When a prosthetic knee comes straight, a round aluminium nose lands on this part, which passes the push-off load to the shin frame: 2.9 kN downward, up to three million times, in damp and sweat.

Datum: x forward from the leg's axis, y sideways, z up from the seat with its 0.3 mm shim in place.

- Seat: a flat ledge, 35.2 mm wide, from x = 14 to a curved front at x = 23 in the middle and 18.8 at y = ±17.5. It can be tapped 6 mm deep at x = 18.8, y = 0.
- Nose: its axis runs along y at x = 16.5 and must come to rest at z = 14.6. Its radius is 11.9 mm out to y = ±12.5, and 12.3 mm beyond y = ±13. Between y = ±12.5 it is round only ahead of its axis: behind it the underside runs flat to x = 15.7, then turns down in a hollow root of 2.1 mm radius.
- Two soft buffers, round-ended, 7.6 mm along y and 4 mm along x, stand on the seat at x = 18.2, y = ±8.2. They need side support.

One per knee, 1,000 a year.

The stop must fix the straight position, so it has to be hard, yet it shouldn't wear an aluminium nose. Phenolic laminate does both. After the openings about 140 mm² is left, and the relief along the rear edge takes 35 mm² of it. So 105 mm² carries the load: 2,900 / 105 = 28 MPa, which is low for laminate in compression.

The top is a saddle with the nose's own radii, 11.9 mm in the middle and 12.3 mm at the sides, so that the load spreads over the face and not along a line. That leaves 2.7 mm of thickness under the nose's axis and 2.3 mm at the sides.

Behind the nose's axis, at x = 16.5, the top is milled flat at z = 2.4. A saddle that ran on to the rear edge at x = 14.8 would be 2.8 mm high there, but the nose's root comes down to about 2.5 mm, so the nose would land on that edge along a line and stay about 0.3 mm too high. The flat clears the root by 0.1 mm. At the sides the saddle lies lower than the flat, and still bears almost to the rear edge.

Two windows, 0.2 mm larger than the buffers all round, hold them in place and give them room to swell. One M2.5 countersunk screw between them holds the piece down, with its head sunk below the saddle. The front edge follows the frame, 0.2 mm inside it. At 1,000 a year it is milled from plate.

The model, in CadQuery:

```python
"""Extension stop. A saddle under the block's nose, which lands on it once the buffers have given. It stands on z = 0."""

import cadquery as cq

KNEE = (-13, 154)
PIVOT = (29.5, 4.5)
NOSE_R = 12.3  # the head round the brake pivot
FRAME_ROWS = [  # z, front, rear, half width, x of the widest line, fullness ahead of it and behind it
    (21, 17.8, -17.8, 17.8, 0, 0.55, 0.55),
    (27, 18.6, -18.6, 18.7, 0, 0.55, 0.55),
    (33, 20.1, -20.4, 22, -2.5, 0.56, 0.7),
    (39, 21.6, -24, 24.5, -5, 0.58, 0.9),
    (48, 23, -31, 24.6, -5, 0.59, 0.95),
    (78, 26, -42, 24.6, -2.5, 0.56, 0.95),
    (110, 29, -46, 24.6, 0.5, 0.58, 0.95),
    (126, 27.5, -46, 24.6, 1, 0.63, 0.95),
    (143, 23, -46, 24.6, 1, 0.7, 0.95),
    (172, 16, -46, 24.6, 1, 0.72, 0.95),
]
LEDGE_Z, STOP_FROM_X, STOP_LENGTH, STOP_PLAY = 143.3, 14.8, 35, 0.2  # a hard saddle covers the top of the bridge and bears the push-off
SHIM_T = 0.3  # chosen from 0.1 to 0.5 to set the straight position; 0.1 is 0.2 degrees
STOP_SCREW_X = 18.8
STOP_SCREW_Z = 146
BUFFER_X, BUFFER_Y, BUFFER_SIZE, BUFFER_GIVE = 18.2, 8.2, (7.6, 4), 0.3  # two buffers stand proud in windows of the saddle, which limits their squeeze
LOCK_SCREW = 2.5
LOCK_CLEAR = 2.9
SIDE_PLAY = 0.05
BLOCK_HALF = 12.5
BLOCK_NOSE_R = NOSE_R - 0.4
STOP_Z = LEDGE_Z + SHIM_T
SADDLE_AXIS = (KNEE[0] + PIVOT[0], KNEE[1] + PIVOT[1] - STOP_Z - BUFFER_GIVE)
STOP_RELIEF_Z = 2.4  # behind the nose's axis the top is flat, and clears the nose's root
SIDES = (-1, 1)


def bow(tip, half, mid, fullness):
    """Half of a level section, from its widest line round the tip; a fullness of 0.55 is an ellipse, 1 nearly square."""
    reach = (tip - mid) * fullness
    return [[(mid, s * half), (mid + reach, s * half), (tip, s * half * fullness), (tip, 0)] for s in SIDES]


def stop_outline():
    """The top of the bridge: its front follows the frame."""
    _, front, _, half, mid, ahead, _ = min(FRAME_ROWS, key=lambda row: abs(row[0] - LEDGE_Z))
    right, left = bow(front - STOP_PLAY, half, mid, ahead)
    section = cq.Workplane("XY").bezier(right).bezier(left[::-1]).close().val()
    return (
        cq.Sketch()
        .face(section)
        .push([(STOP_FROM_X + 5, 0)])
        .rect(10, STOP_LENGTH, mode="i")
        .reset()
        .clean()
    )


nose = (
    cq.Workplane("XZ", origin=(SADDLE_AXIS[0], 0, SADDLE_AXIS[1]))
    .circle(BLOCK_NOSE_R)
    .extrude(STOP_LENGTH, both=True)
)
relief = cq.Workplane("XY", origin=(SADDLE_AXIS[0] - 5, 0, STOP_RELIEF_Z)).box(
    10, 2 * STOP_LENGTH, 10, centered=(True, True, False)
)
stop = cq.Workplane("XY").placeSketch(stop_outline()).extrude(10).cut(nose).cut(relief)

for s in SIDES:
    start = BLOCK_HALF + SIDE_PLAY
    cheek = (
        cq.Workplane("XZ", origin=(SADDLE_AXIS[0], s * start, SADDLE_AXIS[1]))
        .circle(NOSE_R)
        .extrude(-s * (STOP_LENGTH - start))
    )
    stop = stop.cut(cheek)

length, width = BUFFER_SIZE
windows = (
    cq.Workplane("XY")
    .pushPoints([(BUFFER_X, s * BUFFER_Y) for s in SIDES])
    .slot2D(length + 2 * STOP_PLAY, width + 2 * STOP_PLAY, 90)
    .extrude(10)
)
stop = stop.cut(windows)

screw_seat = cq.Workplane("XY", origin=(STOP_SCREW_X, 0, STOP_SCREW_Z - STOP_Z + STOP_PLAY))
head_r = 2.24 * LOCK_SCREW / 2 + STOP_PLAY
stop = (
    stop.cut(screw_seat.circle(head_r).extrude(10))
    .copyWorkplane(screw_seat)
    .cskHole(LOCK_CLEAR, 2 * head_r, 90)
)

result = stop
```
